A drone's battery hangs between two side beams, and is lifted out upwards by hand. Design what holds it.

Measure from the battery's centre, y rearward. The battery is 160 mm wide, 170 long and 118 high, and weighs 4.7 kg. The beams' inner faces are at x ±97.3 mm. Each takes two M4 bolts, at y -83 and +77. The battery's underside lies 96.5 mm below the bolts and rests on a 3 mm foam pad, 160 wide and 166 long, without holes. Two 25 mm straps go round battery and holder at y ±45. The battery must not slide fore or aft; foam pads, 2 mm thick when squeezed, guard its ends.

At full lift without hose the aircraft pulls 3.5 g, which makes 160 N. Spray must drain, and the battery wants air. We make 100 a year.

A hanging load between two flat faces suits one folded sheet: a floor with a wall up each side, bolted to the beams. It needs no tool of its own, which suits 100 a year. 5052 bends without cracking. The four bolts take only 40 N each; it is the floor's bending that sets the thickness. Where the honeycomb leaves least, 62 mm of metal, the section modulus is 62 x 1.52² / 6 = 24 mm³. Spread evenly over the battery's width, with no help from the walls, 160 N would bend it with 4.5 N m, or 189 MPa, about the yield of 5052-H32. But the battery is stiff, so as the floor sags the load moves to its long edges, 17.3 mm from the beams: 80 N x 17.3 mm is 1.4 N m, or 58 MPa, and 1.52 mm holds.

The walls are 108 mm high, so their tops pass the bolts by 7 mm. Windows lighten them. The floor is cut into a honeycomb of 30 mm cells with 6 mm webs, which lightens it. The pad covers all but the front cells, so spray drains through these, the strap slots and the open ends, and no air reaches the battery from below. Its air comes along its sides, where 16 mm is free to each wall, through the windows and the open ends.

The stops come from the same sheet. Four tabs, 13 mm wide and 16 high, are bent up from the floor, two at each end, 2 mm off the battery for their foam pads. Slots beside each tab's root let it bend without tearing the floor. Four slots just outside the battery's width pass the straps.

The model, in build123d:

```python
"""Battery tray. Four tabs, bent up from its floor, stop the battery fore and aft.
The origin lies 45 mm ahead of the battery's centre, on the underside of the floor; y points rearward and z up."""

from math import cos, radians
from build123d import *

SIDES = (1, -1)
CLEAR = {2: 2.4, 3: 3.4, 4: 4.5, 5: 5.5}
BEAM_X = 110
BEAM_W = 25.4
BEAM_IN = BEAM_X - BEAM_W / 2
GASKET_FITTED = 2
SHEET, BEND_R = 1.52, 2
TRAY_Z, TRAY_TOP, TRAY_FROM, TRAY_TO, TRAY_TONGUE = 352, 460, -52, 136, (80, -72)
TRAY_BOLT_YS, TRAY_BOLT_Z = (-38, 122), 453
BATTERY = (160, 170, 118)
BATTERY_Y = 45
TAB_X = 66
TAB_W = 13
TAB_H = 16
TAB_SLOT = 3
STRAP_W, STRAP_T, STRAP_YS = 25, 1.5, (0, 90)
CELL, CELL_WEB = 30, 6


def outline(points, radius=0, on=Plane.XY):
    """A sketch through corners (x, y) or (x, y, own radius)."""
    area = sum(a[0] * b[1] - b[0] * a[1] for a, b in zip(points, [*points[1:], points[0]]))
    with BuildSketch(on) as sketch:
        Polygon(*[p[:2] for p in points][::1 if area > 0 else -1], align=None)
        for x, y, *own in points:
            if r := own[0] if own else radius:
                fillet(sketch.vertices().sort_by_distance((x, y, 0))[0], r)
    return sketch.sketch


def whole(half):
    """The outline whose half at x >= 0 is given; a point on the middle of a straight edge is dropped."""
    kept = [p for p, near in zip(half, [half[1], *half[:-1]]) if p[0] or p[1] != near[1]]
    return kept + [(-p[0], *p[1:]) for p in reversed(kept) if p[0]]


STRAP_SLOTS = [(side * (BATTERY[0] + STRAP_T) / 2, y) for side in SIDES for y in STRAP_YS]
TRAY_WINDOWS = [(y, TRAY_Z + 36) for y in (-14, 42, 98)]
TRAY_WINDOW = (42, 36, 8)
TAB_ROOT = BATTERY[1] / 2 + GASKET_FITTED - BEND_R
TABS = [Pos(side * TAB_X, BATTERY_Y + end * TAB_ROOT) * Rot(Z=90 - 90 * end) for side in SIDES for end in SIDES]  # where each stop's bend begins, y outward
HONEYCOMB = [Vector((k + row % 2 / 2) * (CELL + CELL_WEB), -48 + row * (CELL + CELL_WEB) * cos(radians(30))) for row in range(6) for k in range(-1 - row % 2, 2)]
TRAY_CELLS = [cell for cell in HONEYCOMB if all((cell - tab.position).length > CELL for tab in TABS)]


def tray_floor(half):
    """The tray's floor out to x = half: honeycomb, strap slots, the tongue in front and the gaps that the stops leave."""
    tongue, front = TRAY_TONGUE
    gap = outline(whole([(TAB_W / 2, 0), (TAB_W / 2, -SHEET), (TAB_W / 2 + TAB_SLOT, -SHEET), (TAB_W / 2 + TAB_SLOT, TAB_H + TAB_SLOT + 2)]))
    with BuildSketch() as sketch:
        add(outline(whole([(tongue, front, 8), (tongue, TRAY_FROM, 3), (half, TRAY_FROM), (half, TRAY_TO)])))
        with Locations(*TRAY_CELLS):
            RegularPolygon(CELL / 2, 6, major_radius=False, rotation=30, mode=Mode.SUBTRACT)
        with Locations(*STRAP_SLOTS):
            SlotCenterToCenter(STRAP_W, 3, rotation=90, mode=Mode.SUBTRACT)
        with Locations(*TABS):
            add(gap, mode=Mode.SUBTRACT)
    return sketch.sketch


flat, high, inner = BEAM_IN - SHEET - BEND_R - 1, TRAY_TOP - TRAY_Z, BEAM_IN - SHEET
with BuildPart() as part:
    extrude(tray_floor(flat), SHEET)
    for side in SIDES:
        section = [(flat, 0), (BEAM_IN, 0, BEND_R + SHEET), (BEAM_IN, high), (inner, high), (inner, SHEET, BEND_R), (flat, SHEET)]
        extrude(outline([(side * x, *rest) for x, *rest in section], on=Plane.XZ.offset(-TRAY_TO)), TRAY_TO - TRAY_FROM)
    stop = [(-1, 0), (BEND_R + SHEET, 0, BEND_R + SHEET), (BEND_R + SHEET, TAB_H), (BEND_R, TAB_H), (BEND_R, SHEET, BEND_R), (-1, SHEET)]
    for tab in TABS:
        extrude(outline(stop, on=Plane(tab * Plane.YZ.location)), TAB_W / 2, both=True)
    with BuildSketch(Plane.YZ):
        with Locations(*[(y, z - TRAY_Z) for y, z in TRAY_WINDOWS]):
            RectangleRounded(*TRAY_WINDOW)
        with Locations(*[(y, TRAY_BOLT_Z - TRAY_Z) for y in TRAY_BOLT_YS]):
            Circle(CLEAR[4] / 2)
    extrude(amount=BEAM_X, both=True, mode=Mode.SUBTRACT)

result = part.part
```
